On the port side of a flooded underwater vehicle, this piece ties a sealed core, a lamp and two thrusters to five M4 bosses of the upper shell, and carries cable ties; 1,500 a year, in salt water. From the front boss's foot (outboard, aft, up) the bosses stand at 0, 33, 81, 141 and 196 aft, with core lugs under the first and last and the core's side 9.5 inboard; M3 screws come from below at (-3, -32) for the nose and (26.5, 4.5) and (44.5, 4.5) for the lamp, and a plastic fork with a 4.7 mm mouth, centred 2 down and 4 to 22 outboard, ends 43 ahead. The seats for the thrusters' pads centre on (24, 57, -21), facing outboard and 30° up, and (28, 167, -9.6), facing up and 30° outboard, each with four 2.9 mm screws, 14 mm apart across the thrust and at -9 and +1 along it (plus is up on the first pad, aft on the second), and 26 N acting 48 mm off the pad.

All these points lie near one level, except the two pads. That suits a flat sheet with two flanges, laser-cut and bent, with no tooling. 5052-H32 bends well and stands up to salt water, but a radius equal to its 4 mm thickness is tight for it, so the first bends must be checked for cracks.

A 13 mm rail runs under the bosses. One flange bends down 60° for the front pad, the other 30° for the rear one; each is 24 mm wide with R5 corners. Thrust gives 26 N × 50 mm = 1.3 N m at the sheet's middle. Across a row of two 3.4 mm holes, 17.2 mm of metal remains, so the front flange sees about 28 MPa against a yield near 190.

An arm reaches out to the lamp, and a 9 mm tongue at the front enters the fork with about 0.3 mm clear on each face. The boss holes are 4.5 mm for M4, to take up moulding tolerance. Nose and lamp screws go into M3 threads in the sheet, so no nuts are needed. They are stainless steel and the sheet is bare, so they must go in with jointing compound, or salt water corrodes the threads and the screws seize. Three slots take the cable ties.

CAD program (build123d, mm):

```python
"""Port carrier. X runs outboard, Y aft and Z up from the vehicle's origin; the front boss's foot is at (58, 87, 8)."""

import functools
import math
from build123d import *

SIDES = (1, -1)
CORE_Z = -8
LAMP_X = 93.5
LAMP_Y = 70
CANT = 30
FRONT_THRUSTER, SURGE_THRUSTER, REAR_THRUSTER = (123.5, 144, 11), (110, 254, 40), (91, 346, -24)
PAD_R = 48
PAD_SCREWS = [(y, z) for y in (7, -7) for z in (-9, 1)]
CARRIER_Z = 4
CARRIER_T = 4
FLANGE_CORNER = 5
RAIL_X, RAIL_HALF, RAIL_Y = 58, 7, (46, 300)
RAIL_TONGUE = (60, 69, 39)  # for the fairing's fork: inner and outer edge, station of its tip
LUG_Y, CARRIER_SCREW_Y = (87, 283), (120, 168, 228)
TIE_Y, TIE_SLOT = (186, 210, 252), (3.4, 6)
NOSE_SCREW = (55, 55)
STERN_Z = -24
STERN_T = 5
PAD_SHEET, PAD_HOLE = {"front": CARRIER_T, "surge": CARRIER_T, "rear": STERN_T}, 3.4  # each flange is bent to a radius of its thickness
LAMP_LENGTH = 27
LAMP_SCREW_X = 9
LAMP_SCREW_AT = 21.5


def rod(at, along, d, depth):
    return Solid.make_cylinder(d / 2, depth, Plane(at, z_dir=along))


def polar(radius, angle):
    return radius * math.cos(math.radians(angle)), radius * math.sin(math.radians(angle))


def ahead(y, x=0.0, z=CORE_Z):
    """A frame at station y that looks forward: X to port, Y up."""
    return Plane((x, y, z), x_dir=(1, 0, 0), z_dir=(0, -1, 0))


def thruster(kind, side):
    """A thruster's frame: Z toward its pointed cone, X toward its mounting pad."""
    cos, sin = polar(1, CANT)
    rows = {"front": (FRONT_THRUSTER, (-cos, 0, -sin), (-sin, 0, cos)), "surge": (SURGE_THRUSTER, (-sin, 0, -cos), (0, 1, 0)), "rear": (REAR_THRUSTER, (-cos, 0, sin), (sin, 0, cos))}
    at, pad, axis = ((side * x, y, z) for x, y, z in rows[kind])
    return Plane(at, x_dir=pad, z_dir=axis).location


def bent_tab(x, z, y, angle, length, thickness=CARRIER_T, radius=CARRIER_T, way=-1, corner=0.0):
    """A flange that leaves a level sheet (underside z) at x toward +X, between the stations y, and bends down (way -1) or up."""
    centre = z - radius if way < 0 else z + thickness + radius
    cos, sin = polar(1, angle)

    def spot(r, turn, run=0.0):
        up, out = polar(r, turn)
        return x + out + run * cos, centre - way * (up - run * sin)

    with BuildPart() as tab:
        with BuildSketch(ahead(y[1], 0, 0)):
            with BuildLine():
                inner, outer = radius, radius + thickness
                for r in (inner, outer):
                    ThreePointArc(spot(r, 0), spot(r, angle / 2), spot(r, angle))
                Line(spot(inner, 0), spot(outer, 0))
                Polyline(spot(inner, angle), spot(inner, angle, length), spot(outer, angle, length), spot(outer, angle))
            make_face()
        extrude(amount=y[1] - y[0])
        if corner:
            fillet(tab.faces().sort_by(Axis((0, 0, 0), (cos, 0, way * sin)))[-1].edges().sort_by(SortBy.LENGTH)[:2], corner)
    return tab.part


def pad_tab(kind):
    """The flange under a port duct's pad: where its bend begins, its angle, its run to the pad's middle, its length and its stations."""
    pad = (thruster(kind, 1) * Pos(PAD_R, 0, 0)).position
    angle, way, centre, beyond, span = {
        "front": (90 - CANT, -1, CARRIER_Z - CARRIER_T, 14.5, (-12, 12)),
        "surge": (CANT, -1, CARRIER_Z - CARRIER_T, 12, (-14.5, 9.5)),
        "rear": (90 - CANT, 1, STERN_Z + 2 * STERN_T, 5.6, (-18, 11.5)),
    }[kind]
    cos, sin = polar(1, angle)
    drop = way * (pad.Z - centre)
    start = pad.X - (cos * drop + 2 * PAD_SHEET[kind]) / sin
    run = cos * (pad.X - start) + sin * drop
    return start, angle, run, run + beyond, (pad.Y + span[0], pad.Y + span[1])


def pad_holes(kind):
    return [thruster(kind, 1) * rod((PAD_R - 1, y, z), (1, 0, 0), PAD_HOLE, PAD_SHEET[kind] + 2) for y, z in PAD_SCREWS]


def carrier_plan(front_end, surge_end, corner=0.0):
    """The port carrier from above, with its two flanges cut off at those distances."""
    inner, outer = RAIL_X - RAIL_HALF, RAIL_X + RAIL_HALF - 1
    arm, front, surge = (LAMP_Y + LAMP_SCREW_AT - 5.2, LAMP_Y + LAMP_LENGTH + 4), pad_tab("front")[4], pad_tab("surge")[4]
    near, far, tip = RAIL_TONGUE
    edge = [p for (a, b), end in ((arm, LAMP_X + LAMP_SCREW_X + 5), (front, front_end), (surge, surge_end)) for p in ((outer, a), (end, a), (end, b), (outer, b))]
    with BuildSketch() as plan:
        Polygon((inner - 1, RAIL_Y[0]), (near, RAIL_Y[0]), (near, tip), (far, tip), (far, arm[0]), *edge[1:], (outer, RAIL_Y[1]), (inner, RAIL_Y[1]), (inner, 76), align=None)
        if corner:
            fillet([v for v in plan.vertices() if v.X > outer + 1 and v.Y > front[0] - 1], corner)
        fillet([v for v in plan.vertices() if v.Y in (tip, RAIL_Y[1]) or v.X < inner - 0.5 or v.X > LAMP_X + 11 and v.Y < front[0]], 2)
        with Locations([(RAIL_X, y) for y in LUG_Y + CARRIER_SCREW_Y]):
            Circle(2.25, mode=Mode.SUBTRACT)
        with Locations([(RAIL_X, y) for y in TIE_Y]):
            RectangleRounded(*TIE_SLOT, 1.5, mode=Mode.SUBTRACT)
    return plan.sketch


def carrier_threads():
    """Tapped holes for the nose and the lamp."""
    return [NOSE_SCREW, *[(LAMP_X + side * LAMP_SCREW_X, LAMP_Y + LAMP_SCREW_AT) for side in SIDES]]


@functools.cache
def make_port_carrier():
    with BuildPart() as carrier:
        extrude(Pos(0, 0, CARRIER_Z) * carrier_plan(pad_tab("front")[0], pad_tab("surge")[0]), amount=CARRIER_T)
        for kind in ("front", "surge"):
            start, angle, _, length, span = pad_tab(kind)
            add(bent_tab(start, CARRIER_Z, span, angle, length, corner=FLANGE_CORNER))
            add(pad_holes(kind), mode=Mode.SUBTRACT)
        add([rod((x, y, CARRIER_Z), (0, 0, 1), 3, CARRIER_T) for x, y in carrier_threads()], mode=Mode.SUBTRACT)
    return carrier.part


result = make_port_carrier()
```
